The tool axis of a robot is driven through a gear pair, and this is the small gear on the motor. It meshes with an 84-tooth spur wheel of module 2, made of tempered steel, 120 mm from the motor's axis; the wheel's teeth lie 33 to 53 mm below the motor's flange. The shaft is 24 mm thick from a shoulder at 12 mm to its end at 50 mm, with an 8 × 7 × 25 key and an M10 thread in the end. Torque is 8 N m, 24 at peak, reversing, at up to 4,000 rpm in grease. The room around it is 80 mm across. Yearly need: 1,000.

Centre distance and wheel fix the tooth count: 120 − 84 = 36 teeth, 76 mm over the tips, inside the 80 mm room.

At peak the teeth carry 24 / 0.036 = 667 N, only some 45 MPa in bending. Wear matters more: each tooth meshes 84/36 = 2.3 times as often as the wheel's. So the pinion is 16MnCr5, turned, hobbed and case-hardened, with its bore ground afterwards to run true.

The teeth are 22 mm wide, 1 mm past the wheel on each side, so small errors in height cost no contact. A 42 mm hub, 20 mm long, reaches up to the shaft's shoulder. The bore is 4 mm longer than the shaft, so a washer under the M10 bolt pulls on the pinion, not on the shaft end. Each tooth is 0.07 mm thin for backlash.

The part in CadQuery (millimetres):

```python
"""J4 pinion. z = 0 is its toothed end, 54 mm below the motor's flange, and z points up to the motor."""

import math
import cadquery as cq

LEAD_IN = 0.7


def polar(radius, angle, centre=(0, 0)):
    return centre[0] + radius * math.cos(math.radians(angle)), centre[1] + radius * math.sin(math.radians(angle))


def revolved(points):
    """A half section of (radius, z), turned about z."""
    return cq.Workplane("XZ").polyline(points).close().revolve(360, (0, 0, 0), (0, 1, 0))


MOTOR_SHAFT = 24
MOTOR_KEY_W = 8
J4_MODULE = 2
J4_PINION_Z = 36

J4_BACKLASH = 0.07
J4_GEAR_W = 20
J4_PINION_L = 42
J4_HUB_D = 42


def gear_outline(module, teeth, backlash):
    """Involute teeth of 20 degrees, the first on +x."""
    pitch_r = module * teeth / 2
    base_r, root_r, tip_r = pitch_r * math.cos(math.radians(20)), pitch_r - 1.25 * module, pitch_r + module + 0.1

    def unrolled(radius):
        angle = math.acos(min(base_r / radius, 1))
        return math.tan(angle) - angle

    def flank(radius, tooth, way):
        half = (math.pi * module / 2 - backlash) / (2 * pitch_r) + unrolled(pitch_r) - unrolled(radius)
        return polar(radius, 360 * tooth / teeth + way * math.degrees(half))

    start = max(base_r, root_r + 0.25 * module)
    outline = cq.Workplane("XY").moveTo(*flank(root_r, 0, -1))
    for k in range(teeth):
        if k:
            outline = outline.lineTo(*flank(root_r, k, -1))
        outline = (
            outline.lineTo(*flank(start, k, -1))
            .threePointArc(flank(pitch_r, k, -1), flank(tip_r, k, -1))
            .lineTo(*flank(tip_r, k, 1))
            .threePointArc(flank(pitch_r, k, 1), flank(start, k, 1))
            .lineTo(*flank(root_r, k, 1))
        )
    return outline.close()


tip_r = J4_MODULE * (J4_PINION_Z + 2) / 2
hub_r = J4_HUB_D / 2
bore_r = MOTOR_SHAFT / 2
shoulder = J4_GEAR_W + 2
keyway_top = bore_r + 3.3  # DIN 6885

# with a lead-in on each outside corner
blank = revolved([
    (bore_r + LEAD_IN, 0),
    (tip_r - LEAD_IN, 0),
    (tip_r, LEAD_IN),
    (tip_r, shoulder - LEAD_IN),
    (tip_r - LEAD_IN, shoulder),
    (hub_r, shoulder),
    (hub_r, J4_PINION_L - LEAD_IN),
    (hub_r - LEAD_IN, J4_PINION_L),
    (bore_r + LEAD_IN, J4_PINION_L),
    (bore_r, J4_PINION_L - LEAD_IN),
    (bore_r, LEAD_IN),
])

wheel = blank.intersect(gear_outline(J4_MODULE, J4_PINION_Z, J4_BACKLASH).extrude(J4_PINION_L))
keyway = cq.Workplane("XY").box(keyway_top, MOTOR_KEY_W, J4_PINION_L, centered=(False, True, False))

result = wheel.cut(keyway)
```
